- Closes one side of the front hood on a walk-behind glass lifter, keeping rain and fingers from pumps and wiring.
- Datum: front axle line (y, rearward) and floor (z). The panel's inner face lies 147 mm from the machine's centreline.
- Hood skin: its edge meets the inner face. Its outside runs at z 452 on top and y -162 in front, joined by a 140 mm radius.
- Behind: the battery cover's front wall, 2 mm thick with its outside at y 138, starts 150 mm from the centreline.
- Below: a frame plate with its outer face at 146 mm and top edge at z 200, and a cross bar with its top at z 125, from y -172 to -142.
- Rods of 35 mm at y 0 and 20 mm at y -80, both at z 150, pass out sideways to end plates that cover y -100 to 100 and z 125 to 175. Screw heads reach z 177.
- The hood must lift straight up past all of these.
- A mudguard hangs on the outer face and may be knocked with 200 N.
- 240 a year.

Nothing here needs a bend, so the panel is one flat laser-cut blank of 2 mm S235, welded to the hood's edge and powder-coated with it.

Its top and front follow the hood's outer skin, including the 140 mm radius, so the seam lies at the corner. The rear edge runs to y 140, level with the inside of the battery cover's wall.

The lower edge decides whether the hood can come off. In front it reaches down to z 125 and sits on the cross bar. From y -115 rearward it steps up to z 196. That leaves both rods, their end plates and the screw heads open from below, with 19 mm over the highest head, so the hood lifts without touching the axle. The edge still overlaps the frame plate by 4 mm, with 1 mm between the faces, so no slot shows. The inner corner of the step has a 10 mm radius.

The model, in build123d:

```python
"""Nose side, drawn lying flat: x is the brief's y (rearward from the front axle), y is its z (up from the floor), and z is the sheet's thickness."""

import math
from build123d import *

GUIDE_Y = -80
SHEET = 2
DECK_Z = 200
COVER_TOP = 452
COVER_FRONT = -162
COVER_R = 140
COVER_LOW = 125
WING_FRONT = 138


def outline(*corners):
    """A sketch through corners (x, y), each rounded if it has a radius as third size."""
    edges, ends = [], []
    for before, corner, after in zip((corners[-1], *corners), corners, (*corners[1:], corners[0])):
        at = Vector(*corner[:2])
        if len(corner) < 3:
            ends.append((at, at))
            continue
        back, on = (Vector(*before[:2]) - at).normalized(), (Vector(*after[:2]) - at).normalized()
        half = math.acos(back.dot(on)) / 2
        ends.append((at + back * corner[2] / math.tan(half), at + on * corner[2] / math.tan(half)))
        edges.append(Edge.make_three_point_arc(ends[-1][0], at + (back + on).normalized() * corner[2] * (1 / math.sin(half) - 1), ends[-1][1]))
    edges += [Edge.make_line(a[1], b[0]) for a, b in zip(ends, ends[1:] + ends[:1]) if (a[1] - b[0]).length > 1e-6]
    face = Face(Wire(edges))
    return Sketch([face if face.normal_at().Z > 0 else -face])


def prism(sketch, start, end, plane=Plane.XY, mode=Mode.ADD):
    extrude(plane.offset(start) * sketch, end - start, dir=plane.z_dir, mode=mode)


notch = GUIDE_Y - 35
with BuildPart() as side:
    prism(outline((COVER_FRONT, COVER_LOW), (notch, COVER_LOW, 4), (notch, DECK_Z - 4, 10), (WING_FRONT + SHEET, DECK_Z - 4, 4), (WING_FRONT + SHEET, COVER_TOP), (COVER_FRONT, COVER_TOP, COVER_R)), 0, SHEET)

result = side.part
```
